- Foot of a sealed gear motor that stands on an 8 mm aluminium plate and drives a pinion below it, in sea water at 0.3 MPa.
- Heights from the plate's top:
  - pinion teeth centred at -16 mm; tooth force 500 N at peak
  - two ball bearings 10 x 26 x 8, centred at +6 and +19.5 mm
  - motor flange at +26 mm: 43.4 mm across, 26 mm pilot 2.3 mm long, four M3 holes on a 38 mm circle
- The shaft is 10 mm; its pressure seal is 10 x 22 x 7 mm.
- The gearbox already locates the shaft along its axis.
- The motor's can is 50 mm outside, with an M45 x 1 thread behind a 46.1 mm mouth, and starts at +16 mm.
- The plate can be bored to suit.
- The motor must come out upward with its bearings. 4 a year.

The pinion hangs 22 mm below the lower bearing and the bearings are 13.5 mm apart, so that bearing sees 500 x 35.5/13.5 = 1.3 kN. Any room lost under it would lengthen the overhang. I therefore put the seal inside the plate's own thickness, in a 7.5 mm deep pilot of 30 mm.

All seats are turned on one axis: 22 H8 for the seal, a 19 mm shoulder for it to press against, then 26 H7 straight up to the motor. The outer rings slide in this bore with 0.5 mm free beneath them, so the motor screws can't load the balls, and motor and bearings lift out together.

The foot is milled to 50 mm square, which makes room for four blind M4 holes from below. The M3 holes for the motor are turned 45 degrees from them. Above the foot, an O-ring lies on a 46 mm land behind the M45 thread, where the can's thread never crosses it. Material is 6061-T6, anodised.

CAD program (CadQuery, mm):

```python
"""Orbit base."""

import math
import cadquery as cq

PITCH = {2.5: 0.45, 3: 0.5, 4: 0.7, 5: 0.8, 6: 1, 8: 1.25, 10: 1.5, 12: 1.75, 16: 1.5}
ORBIT_FOOT_TAP = (9.5, 11.5)
ORBIT_TAP = (7, 9)
GROOVE_W = 2.2
ORBIT_D = 50
ORBIT_PILOT = 30
ORBIT_FOOT = 16
ORBIT_SEAT = 26
ORBIT_CORNERS = 66
ORBIT_PILOT_L = 7.5
ORBIT_SEAL_D = 22
ORBIT_SHOULDER_T = 1.5
ORBIT_BEARING_D = 26
ORBIT_THREAD = 45
ORBIT_SPIGOT_L = 10
ORBIT_FOOT_PCD = 40
ORBIT_MOTOR_PCD = 38


def polar(r, angle):
    return r * math.cos(math.radians(angle)), r * math.sin(math.radians(angle))


def circle_of(pcd, count=4, start=45):
    return [polar(pcd / 2, start + 360 * k / count) for k in range(count)]


def tap_drill(d):
    return {2.5: 2.05, 8: 6.8, 12: 10.2}.get(d, d - PITCH[d])


def lathe(outer, inner):
    """A turned piece, from its outside and its bore as (diameter, z) with z rising."""
    points = [(d / 2, z) for d, z in [*outer, *inner[::-1]]]
    return cq.Workplane("XZ").polyline(points).close().revolve(360, (0, 0, 0), (0, 1, 0))


def blind_hole(d, tapped, drilled):
    """A tapped blind hole from z = 0 downward, with the drill's point."""
    core = tap_drill(d)
    return lathe([(core, -drilled), (core, -tapped), (d, -tapped), (d, 0)], [(0, -drilled - 0.3 * core), (0, 0)])


def raised(points, z):
    return [(d, z + h) for d, h in points]


LAND_OVER = 1
GROOVE_UNDER = 2.3
ORBIT_LAND = ORBIT_THREAD + LAND_OVER
ORBIT_GROOVE_D = ORBIT_LAND - GROOVE_UNDER
ORBIT_SPIGOT = [(ORBIT_LAND, 0), (ORBIT_LAND, 2.3), (ORBIT_GROOVE_D, 2.3), (ORBIT_GROOVE_D, 2.3 + GROOVE_W), (ORBIT_THREAD, 2.3 + GROOVE_W),
                (ORBIT_THREAD, ORBIT_SPIGOT_L - 0.6), (ORBIT_THREAD - 1.2, ORBIT_SPIGOT_L)]
ORBIT_SHOULDER = 19
ORBIT_BASE = (
    [(ORBIT_PILOT - 1.05, -ORBIT_PILOT_L), (ORBIT_PILOT - 0.05, 0.5 - ORBIT_PILOT_L), (ORBIT_PILOT - 0.05, 0), (ORBIT_CORNERS, 0), (ORBIT_CORNERS, ORBIT_FOOT)] + raised(ORBIT_SPIGOT, ORBIT_FOOT),
    [(ORBIT_SEAL_D + 1, -ORBIT_PILOT_L), (ORBIT_SEAL_D, 0.5 - ORBIT_PILOT_L), (ORBIT_SEAL_D, 0), (ORBIT_SHOULDER, 0), (ORBIT_SHOULDER, ORBIT_SHOULDER_T),
     (ORBIT_BEARING_D, ORBIT_SHOULDER_T), (ORBIT_BEARING_D, ORBIT_SEAT - 0.5), (ORBIT_BEARING_D + 1, ORBIT_SEAT)],
)

base = lathe(*ORBIT_BASE)
base = base.intersect(cq.Workplane("XY").box(ORBIT_D, ORBIT_D, 3 * ORBIT_SEAT))  # square foot

foot_hole = blind_hole(4, *ORBIT_FOOT_TAP).rotate((0, 0, 0), (1, 0, 0), 180)
for x, y in circle_of(ORBIT_FOOT_PCD):
    base = base.cut(foot_hole.translate((x, y, 0)))

motor_hole = blind_hole(3, *ORBIT_TAP)
for x, y in circle_of(ORBIT_MOTOR_PCD, start=0):
    base = base.cut(motor_hole.translate((x, y, ORBIT_SEAT)))

result = base
```
